Datum: this gear's own axis.

- Passes the pan motor's torque to the tilting head of a pipe camera.
- Driving pinion: 15 teeth, module 0.5, stainless, with its axis 16.75 mm away.
- Driven gear: 50 teeth, stainless, 2.8 mm wide, with its axis 25.5 mm away.
- It turns on a fixed stainless pin, 3.96 mm in diameter.
- It lives in a slot 5.2 mm wide. Measured from the slot's inner wall, the pinion's teeth lie at 0.8 to 4.6 mm and the driven gear's at 2.2 to 5 mm.
- The motor's clutch slips at 0.17 N m on the pinion.
- Slow, part-time running in dry air; nobody can oil it without opening the camera.
- 200 a year.

Module 0.5 and the two centre distances leave one tooth number, 52. What remains is how to run without a bush and how to place the teeth in the slot.

I choose brass, which runs well on the stainless pin with the bore simply reamed to 4 mm. When the clutch slips, the teeth carry 0.17 N m / 3.75 mm = 45 N. Over the 2.8 mm shared with the driven gear that is about 80 MPa at the root, which brass can bear.

The toothed part is 3.4 mm wide and covers the driven gear's full width. An 8 mm hub, 1.4 mm long, stands on the inner side only. It puts the teeth where both partners are, lengthens the bearing to 4.8 mm, and leaves 0.2 mm at each wall. The blank is turned and reamed, then the teeth are hobbed true to the bore.

The model, in CadQuery:

```python
"""Pan idler."""

from math import acos, cos, degrees, pi, radians, sin, tan
import cadquery as cq


def polar(r, angle):
    return r * cos(radians(angle)), r * sin(radians(angle))


FINE_MODULE, FINE_PLAY, PAN_IDLER_TEETH = 0.5, 0.03, 52
IDLER_HUB = (4, 1.4)  # radius, length


def tooth_angle(module, teeth, r, play):
    """Half the angle that an involute tooth of 20 degrees fills at radius r, in degrees."""
    pitch_r, slope = module * teeth / 2, radians(20)
    roll = acos(min(1, pitch_r * cos(slope) / r))
    return degrees((module * pi / 2 - play) / (2 * pitch_r) + tan(slope) - slope - tan(roll) + roll)


def gear_outline(module, teeth, play):
    """A spur gear with a tooth on +x."""
    tip, root = module * (teeth + 2) / 2, module * (teeth - 2.5) / 2
    middle = 0.6 * root + 0.4 * tip

    def at(r, side, k):
        return polar(r, 360 * k / teeth + side * tooth_angle(module, teeth, r, play))

    outline = cq.Workplane("XY").moveTo(*at(root, -1, 0))
    for k in range(teeth):
        if k:
            outline = outline.lineTo(*at(root, -1, k))
        outline = (
            outline
            .threePointArc(at(middle, -1, k), at(tip, -1, k))
            .lineTo(*at(tip, 1, k))
            .threePointArc(at(middle, 1, k), at(root, 1, k))
        )
    return outline.close()


teeth, width, bore = PAN_IDLER_TEETH, 3.4, 4

hub = cq.Workplane("XY").circle(IDLER_HUB[0]).extrude(-IDLER_HUB[1])
gear = (
    gear_outline(FINE_MODULE, teeth, FINE_PLAY)
    .extrude(width)
    .union(hub)
    .faces("<Z").workplane()
    .hole(bore)
)

result = gear
```
